- White glossy helmet on a desk vacuum. It covers the works and takes 100 N from a leaning hand.
- Datum: centre of its lower edge; front is −y. Up to 40 mm may stand above.
- Body: rim inner radius 38.1, rising 2 mm round the edge. Three 4.8 mm sockets, floor at 1, radius 30, bearings 30°, 150°, 270°. 2 mm screws come up through them to 6.9.
- Inside: a round 40 mm board, centred, with flats at y ±16 and its top at 23.7.
- Button: 11.7 mm cap, 14.4 mm flange with its top at 28.8, needing 0.5 free above.
- Face panel: 1 mm thick, to ±48.5° and 37.5° elevation; 2 mm pegs along y at (x ±18, z 5) and (±12, 16).
- Ear at +x: sits 1 mm deep, 15.6 mm wide; upright tongue 4 × 1.6 mm at x 29, head seated at 15.5.
- Charging socket at the back: top at −0.2, mouth at y 39.4, in a 9.2 mm notch open upward. Its board, top at −3.5, must not lift.
- Yearly need: 100,000.

The face shows every mark, so the dome is ABS from a polished cavity, parted at the lower edge, which the body's rim hides. It is 31.5 mm high, which gives the button and board their room, and a little fuller than an ellipse. The wall is 2 mm, so 1 mm remains behind the face panel and the ear.

Three 4.5 mm bosses stand in the body's sockets and carry the 100 N, about 33 N each. Two ribs, splayed at 55°, tie each boss to the wall against a sideways push. The screws enter the bosses by 5.9 mm.

The 12 mm button hole has a flat seat inside at 29.3, which leaves the flange its 0.5 mm. One slide forms the panel's recess and its peg holes, which all run along y. At the back a small key fills the notch above the charging socket, and two ribs reach down to 0.2 mm above the board to stop it lifting. A shallow groove runs round the shoulder and back as decoration.

The part in build123d (millimetres):

```python
"""Dome. Origin: the middle of the lower edge."""

import functools
import math
from build123d import *

RIM_D = 80
RIM_ROUND = 0.8
CUP_H, BAND_H, BODY_H = 16, 5, 16.5
BRISTLE_FREE = 3.5
DOME_R, DOME_H, DOME_SINK = 37.9, 31.5, 2
DOME_FULLNESS = 0.77  # weight of the conic; 0.71 would be an ellipse
BUTTON_HOLE = 12
FLUTE_R, FLUTE_CENTRE, FLUTE_END = 4, (32.5, 22.4), 60  # round groove, 0.5 deep, level with the visor's brows: its centre (radius, height), and its ends' bearing from the front
FLUTE_ARC = 360 - 2 * FLUTE_END  # it runs on round the back
VISOR_EDGE = [(47, 0), (47.5, 10), (48.5, 20), (48, 29), (44, 34.5), (36, 37), (27, 37.5), (14, 36), (0, 34.5)]  # bearing and elevation from the dome's centre
EAR_START, EAR_W, EAR_SHOULDER, EAR_FOOT, EAR_FOOT_W = 24.8, 15.6, (30.5, 19), 8.5, 7  # its outline on the dome, edged by a low step
CUP_Z = BRISTLE_FREE
BAND_Z = CUP_Z + CUP_H
BODY_Z = BAND_Z + BAND_H
RIM_Z = BODY_Z + BODY_H
DOME_Z = RIM_Z - DOME_SINK
DOME_WALL = 2
RIB = 1.2
THIN_RIB = 1
DRAFT = 1
PIN_DRAFT = 0.6
PLAY = 0.15
RELIEF = 0.2  # between faces that must not take the screws' clamp from the bosses
SCREWS, SCREW_R, SCREW_AT = 3, 30, 30
SCREW_D = 2
PILOT_D = 1.6
BOSS_D = 4.5
BOSS_FOOT = 1
BOSS_SINK = 1
BOSS_DEPTH = 14.5
TIE_SPLAY = 55  # degrees; two ribs brace each of the dome's bosses against a push from the side
PCB_T = 1
RAIL_X = 6.2
USB_W = 8.94
USB_H = 3.26
USB_L = 6.8
USB_Y = 36
PORT_Z = DOME_Z - RELIEF - USB_H - PCB_T
FLANGE_SEAT = 29.3
FLANGE_D = 14.4
VISOR_T, VISOR_GAP = 1, 0.25  # thickness, and gap in degrees
VISOR_PEGS = [(side * x, z) for side in (1, -1) for x, z in ((18, 5), (12, 16))]
VISOR_PEG_D = 2
EAR_SINK = 1
TONGUE_X = 29
TONGUE = (4, 1.6)
TONGUE_SEAT = 15.5
HOLDER_Y = 31  # ribs that keep a plug from prising up the socket board's nose
ON_BASE = (Align.CENTER, Align.CENTER, Align.MIN)
HANGING = (Align.CENTER, Align.CENTER, Align.MAX)


def lean(height, angle=DRAFT):
    return height * math.tan(math.radians(angle))


def polar(radius, angle):
    return radius * math.cos(math.radians(angle)), radius * math.sin(math.radians(angle))


def half_section(points, rounds=(), bearing=90):
    """An outline of (radius, height) points, upright at a bearing; rounds: (point's index, radius)."""
    with BuildSketch(Plane.XZ.rotated((0, 0, bearing))) as outline:
        Polygon(*points, align=None)
        for index, radius in rounds:
            fillet(outline.vertices().sort_by_distance((*points[index], 0))[0], radius)
    return outline.sketch


@functools.cache
def dome_skin(depth=0):
    """The solid dome, or what lies more than a depth under its face."""
    radius, height = DOME_R - depth, DOME_H - depth
    with BuildPart() as skin:
        with BuildSketch(Plane.YZ):
            with BuildLine():
                Bezier((radius, 0), (radius, height), (0, height), weights=[1, DOME_FULLNESS, 1])
                Polyline((0, height), (0, 0), (radius, 0))
            make_face()
        revolve(axis=Axis.Z)
    return skin.part


def visor_outline(distance, grow=0):
    """The visor's edge as cast from the dome's centre on a plane in front of it."""
    half = [(lean(distance, b + grow * bool(b)), lean(distance, (e + grow) * bool(e)) / math.cos(math.radians(b))) for b, e in VISOR_EDGE]
    edge = half + [(-x, z) for x, z in half[-2::-1]]
    with BuildSketch(Plane.XZ.offset(distance)) as outline:
        with BuildLine():
            Spline(*edge)
            Polyline(edge[-1], (edge[-1][0], -distance / 10), (edge[0][0], -distance / 10), edge[0])
        make_face()
    return outline.sketch


def visor_wedge(grow=0):
    with BuildPart() as wedge:
        loft([visor_outline(DOME_R / 3, grow), visor_outline(DOME_R + 1, grow)], ruled=True)
    return wedge.part


def ear_foot_room(grow=0):
    """What lies over the ear's flat foot, and between the flanks that widen from it."""
    foot, low = EAR_FOOT_W / 2 + grow, EAR_FOOT - grow
    top = foot + (EAR_W - EAR_FOOT_W) / 2 * (2 * DOME_H - low) / (EAR_SHOULDER[1] - EAR_FOOT)
    with BuildPart() as room:
        with BuildSketch(Plane.YZ):
            Polygon((-foot, low), (foot, low), (top, 2 * DOME_H), (-top, 2 * DOME_H), align=None)
        extrude(amount=RIM_D)
    return room.part


def ear_room(grow=0):
    """What lies over the ear's outline on the dome."""
    with BuildPart() as room:
        with BuildSketch():
            with Locations((EAR_SHOULDER[0], 0)):
                Ellipse(EAR_SHOULDER[0] - EAR_START + grow, EAR_W / 2 + grow)
                Rectangle(DOME_R / 4, EAR_W + 2 * grow, align=(Align.MIN, Align.CENTER))
        extrude(amount=DOME_H)
        add(ear_foot_room(grow), mode=Mode.INTERSECT)
    return room.part


def screw_places():
    return PolarLocations(SCREW_R, SCREWS, SCREW_AT)


def flute_section(bearing):
    with BuildSketch(Plane.XZ.rotated((0, 0, bearing))) as section:
        with Locations(FLUTE_CENTRE):
            Circle(FLUTE_R)
            Rectangle(2 * FLUTE_R, 4 * FLUTE_R, align=(Align.MIN, Align.CENTER), mode=Mode.SUBTRACT)
    return section.sketch


def dome_flute():
    """The groove round the dome's shoulder, with its two round ends."""
    start = FLUTE_END - 90
    with BuildPart() as flute:
        for bearing, way in ((start, 1), (start + FLUTE_ARC, -1)):
            revolve(flute_section(bearing), Axis((*polar(FLUTE_CENTRE[0], bearing), 0), (0, 0, way)), 90)
        revolve(flute_section(start), Axis.Z, FLUTE_ARC)
    return flute.part


with BuildPart() as inner:
    # Screw bosses with their tie ribs, the ear's seat, and the ribs over the socket board
    with BuildSketch(Plane.XY.offset(BOSS_FOOT)):
        with screw_places():
            Circle(BOSS_D / 2)
    extrude(amount=DOME_H, taper=-PIN_DRAFT)
    for side in (1, -1):
        with BuildSketch(Plane.XY.offset(BOSS_FOOT + 2 * BOSS_SINK)):
            with screw_places():
                Rectangle(2 * (DOME_R - SCREW_R), THIN_RIB, rotation=side * TIE_SPLAY, align=(Align.MIN, Align.CENTER))
        extrude(amount=DOME_H, taper=-PIN_DRAFT)
    with BuildSketch(Plane.XY.offset(TONGUE_SEAT)):
        with Locations((TONGUE_X - TONGUE[1] / 2 - RIB, 0)):
            Rectangle(DOME_R - TONGUE_X, TONGUE[0] + 2 * RIB, align=(Align.MIN, Align.CENTER))
    extrude(amount=DOME_H, taper=-DRAFT)
    add(dome_skin(DOME_WALL - 0.4), mode=Mode.INTERSECT)
with BuildPart() as holders:
    with BuildSketch(Plane.XY.offset(PORT_Z + PCB_T + RELIEF - DOME_Z)):
        with Locations((RAIL_X, HOLDER_Y), (-RAIL_X, HOLDER_Y)):
            Rectangle(THIN_RIB, DOME_R - HOLDER_Y, align=(Align.CENTER, Align.MIN))
    extrude(amount=DOME_H, taper=-PIN_DRAFT)
    with BuildPart(mode=Mode.INTERSECT):
        add(dome_skin(DOME_WALL - 0.4))
        Cylinder(DOME_R - DOME_WALL + 0.4, BODY_H, rotation=(0, 0, 90), align=HANGING)
with BuildPart() as recess:
    add(visor_wedge(VISOR_GAP))
    add(dome_skin(VISOR_T), mode=Mode.SUBTRACT)
with BuildPart() as ear_seat:
    add(ear_room(PLAY))
    add(dome_skin(EAR_SINK), mode=Mode.SUBTRACT)
with BuildPart() as dome:
    add(dome_skin())
    add(dome_flute(), mode=Mode.SUBTRACT)
    add(dome_skin(DOME_WALL), mode=Mode.SUBTRACT)
    add([inner.part, holders.part])
    # Button hole, with a flat seat for the flange
    with Locations((0, 0, FLANGE_SEAT)):
        Cone(FLANGE_D / 2 + 1, FLANGE_D / 2 + 0.3, 1, align=HANGING, mode=Mode.SUBTRACT)
        Cone(BUTTON_HOLE / 2 + lean(3), BUTTON_HOLE / 2, 3, align=ON_BASE, mode=Mode.SUBTRACT)
    # Visor recess and peg holes
    add(recess.part, mode=Mode.SUBTRACT)
    with BuildSketch(Plane.XZ.offset(DOME_R / 2)):
        with Locations(*VISOR_PEGS):
            Circle(VISOR_PEG_D / 2 + 0.1)
    extrude(amount=DOME_R / 2, mode=Mode.SUBTRACT)
    # Recess for the ear, and the slot for its tongue
    add(ear_seat.part, mode=Mode.SUBTRACT)
    with BuildSketch(Plane.XY.offset(TONGUE_SEAT)):
        with Locations((TONGUE_X, 0)):
            SlotOverall(TONGUE[0] + 0.2, TONGUE[1] + 0.2, rotation=90)
    extrude(amount=DOME_H - TONGUE_SEAT, taper=-DRAFT, mode=Mode.SUBTRACT)
    # Pilot holes
    with screw_places(), Locations((0, 0, BOSS_FOOT)):
        Cone(PILOT_D / 2 + 0.03, PILOT_D / 2 + 0.03 - lean(BOSS_DEPTH, PIN_DRAFT), BOSS_DEPTH, align=ON_BASE, mode=Mode.SUBTRACT)
        Cone(SCREW_D / 2 + 0.1, PILOT_D / 2, 0.3, align=ON_BASE, mode=Mode.SUBTRACT)
    # Key that closes the body's notch over the charging socket; its flat face lets the plug go home
    face = USB_Y + USB_L / 2 + RELIEF
    extrude(half_section([(DOME_R - 1, 0), (face, 0), (face - 0.05, DOME_SINK), (DOME_R - 1, DOME_SINK)], rounds=[(2, RIM_ROUND)]), USB_W / 2, both=True)

result = dome.part
```
